We need the hub that joins a door arm to its swivelling roller carriage; 30,000 a year.

Heights are from the arm's underside. The steel arm is 7 mm thick, with a 13 mm bore in an eye of 10.8 mm radius. The carriage is a fork round that eye: its lower plate's upper face is at -2.5 mm and its upper plate's underside at +15.3 mm.

Between hub and fork go two bought flanged bushes, one from each end: 10 mm outside, 7.5 mm long overall, flange 15 mm across and 1 mm thick, with up to 1 mm radius under the flange. The flanges run on the fork's plates, with 0.3 mm of end play in all.

The hub must stay fast in the arm under a tipping moment of 8.75 N m in use and 17.5 N m once. Road water reaches it.

The fork leaves 17.8 mm. Less two 1 mm flanges and 0.3 mm of play, the hub is 15.5 mm long. I make it from C10C heading steel, cold formed and pierced, because the metal has to be soft enough to rivet.

A 16.5 mm collar, 7 mm high, sits on top of the arm. The 13 mm spigot passes through, and its end is riveted into a 15.5 mm rim, 1.5 mm high, so the arm is gripped from both sides. Riveting over a mandrel keeps the bore to size.

The bore is reamed to 10 mm for both bushes. Each mouth is chamfered 1 mm at 45°; a smaller chamfer could foul the radius under a bush's flange, hold it off its face and use up the end play. Outside the chamfer the flange still lands on a ring from 12 to 15 mm across. Zinc plating keeps off rust, with the bore masked. The riveted length sets the end play, so it is the size to watch.

CAD program (CadQuery, mm):

```python
"""Spacer. The pivot's hub: its shoulder and its riveted rim grip the arm, and each end takes a bush."""

import cadquery as cq

ARM_T = 7
DIE_R = 0.2
BUSH_D = 10
FLANGE_R = 1
SPACER_D, SPACER_H = 16.5, 7
SPIGOT_D, RIM_D, RIM_H = 13, 15.5, 1.5  # the spacer passes through the arm and is riveted under it

shoulder = (
    cq.Workplane("XY", origin=(0, 0, ARM_T))
    .circle(SPACER_D / 2)
    .extrude(SPACER_H)
    .edges("%CIRCLE")
    .fillet(DIE_R)
)
rim = (
    cq.Workplane("XY", origin=(0, 0, -RIM_H))
    .circle(RIM_D / 2)
    .extrude(RIM_H)
    .edges("%CIRCLE")
    .fillet(DIE_R)
)
spacer = cq.Workplane("XY").circle(SPIGOT_D / 2).extrude(ARM_T).union(shoulder).union(rim)

for end in (">Z", "<Z"):
    spacer = spacer.faces(end).workplane().cskHole(BUSH_D, BUSH_D + 2 * FLANGE_R, 90)

result = spacer
```
